A drum of up to 400 kg is pushed by hand along a roller deck and must come to rest at the right depth. Please design what it runs against.

Heights are from the site floor, depths from the cabinet's front. The rollers' tops are at 495 and the last roller ends at depth 721. The drum's foot should stop at depth 762, arriving at 0.1 m/s or less, and it touches within 45 mm above the rollers. The deck's two polypropylene side rails have their inner faces 726 apart. They end at height 482 and depth 836, and they lean on this part to keep their distance. Acid may splash it or cover its lower half. Make 80 a year.

One plate across the cabinet does both jobs: it stops the drum and ties the rails together. It is polypropylene, for the acid and so that it can be welded to the rails, and it is routed from 25 mm sheet as a plain rectangle, 726 x 140 mm.

It spans heights 400 to 540. The upper edge stands 45 mm above the rollers, high enough to catch the drum's foot. The lower 82 mm lie between the rails and give each end its weld.

The drum brings 0.5 x 400 x 0.1² = 2 J. As a simply supported beam the plate has a stiffness of about 30 N/mm, so it yields about 12 mm and pushes back with 345 N. Bending stress is then 345 x 726/4 over 14,600 mm³ = 4.3 MPa. A bare plate is springy enough to need no buffer.

The model, in FreeCAD:

```python
"""Back stop, drawn lying on its rear face: x runs across from the cabinet's middle, y is the height above the site floor, and z runs forward from depth 787 to the face that the drum meets at 762."""

import FreeCAD as App
import Part
from FreeCAD import Vector

BAY_W = 800
SHEET = 12
IN_X = BAY_W / 2 - SHEET
RAIL_T = 25
BACK_STOP_Z = (400, 540)

result = Part.makeBox(
    2 * (IN_X - RAIL_T),
    BACK_STOP_Z[1] - BACK_STOP_Z[0],
    RAIL_T,
    Vector(RAIL_T - IN_X, BACK_STOP_Z[0], 0),
)
Part.show(result)
```
